The tail of a survey drone comes off its two booms for transport. I need the fixed half of that joint, at the end of each boom. The datum is the tube's end face, and aft is positive.

The boom is a carbon tube, 22 mm outside and 20 inside. From behind comes the tail's pilot, 15.94 across and 24 long, with a 24.6 mm flange that stops at +8. A loose collar on the tail side, threaded M26 × 1 for a length of 8 mm, draws the two together. Inside the joint sits a plug pair with two flanges, each 15 across and 1.2 thick; the fixed plug's 11.9 mm body points forward into the tube, and its leads follow.

A hard landing puts about 20 N across the joint, acting 130 mm behind it. The joint must stay free of play and of corrosion outdoors. 200 a year.

A thread, a close bore and a spigot, all on one axis, make this a turned part. Aluminium 6061-T6 keeps it light at the far end of the boom. The glue must also separate it from the carbon, which would otherwise corrode it. Alone, it can't do so everywhere: the head meets the tube's cut end with no gap for glue, and a spigot that sits 0.05 mm off centre touches the tube's bore. So before it is bonded the part is anodised all over, 0.01 mm thick, and the tube's end is coated with glue too, which seals the cut fibres. About half of the anodised layer grows outward, so the pilot's bore is turned to 16.01 mm and ends at 16. The thread grows by 0.02 mm on its pitch diameter, within the 0.026 mm that tolerance 6g leaves free. All sizes below are those after anodising.

The spigot is 19.9 mm across and is bonded 36 mm deep, with 0.05 mm of glue all round. Its 26 mm head butts on the tube's end and carries the M26 × 1 thread, 8 mm long.

The pilot's bore is 16 mm, which leaves 0.06 mm on the diameter. It is 26.5 deep: 24 for the pilot, 2.4 for the two plug flanges and 0.1 to spare, so the tail's flange seats before the plugs are squeezed. From there a 12 mm hole takes the plug's body and leads.

The landing load bends the joint with 20 × 130 = 2,600 N mm. In the spigot round the 16 mm bore that is 2,600 / 450 = 5.8 MPa.

The part in CadQuery (millimetres):

```python
"""Boom ferrule. Its sizes are those after anodising, 0.01 thick all over."""

import cadquery as cq

SEAM = 0.1  # glue line or play between flat faces
COLLAR_THREAD = 26
FERRULE_D, FERRULE_BOND, FERRULE_HEAD, FERRULE_BORE, FERRULE_WAY = 19.9, 36, 8, 16, 12
PILOT_L = 24
PLUG_FLANGE_T = 1.2
FERRULE_DEPTH = PILOT_L + 2 * PLUG_FLANGE_T + SEAM


def turned(profile):
    """A round piece about z from its half section (radius, z)."""
    return cq.Workplane("XZ").polyline(profile).close().revolve(360, (0, 0), (0, 1))


r, thread, seat, way = FERRULE_D / 2, COLLAR_THREAD / 2, FERRULE_BORE / 2, FERRULE_WAY / 2
floor = FERRULE_HEAD - FERRULE_DEPTH

result = turned([(way, -FERRULE_BOND), (r - 0.5, -FERRULE_BOND), (r, 0.5 - FERRULE_BOND), (r, 0), (thread - 0.8, 0), (thread, 0.8), (thread, FERRULE_HEAD - 0.8),
               (thread - 0.8, FERRULE_HEAD), (seat + 0.5, FERRULE_HEAD), (seat, FERRULE_HEAD - 0.5), (seat, floor), (way, floor)])  # M26 x 1
```
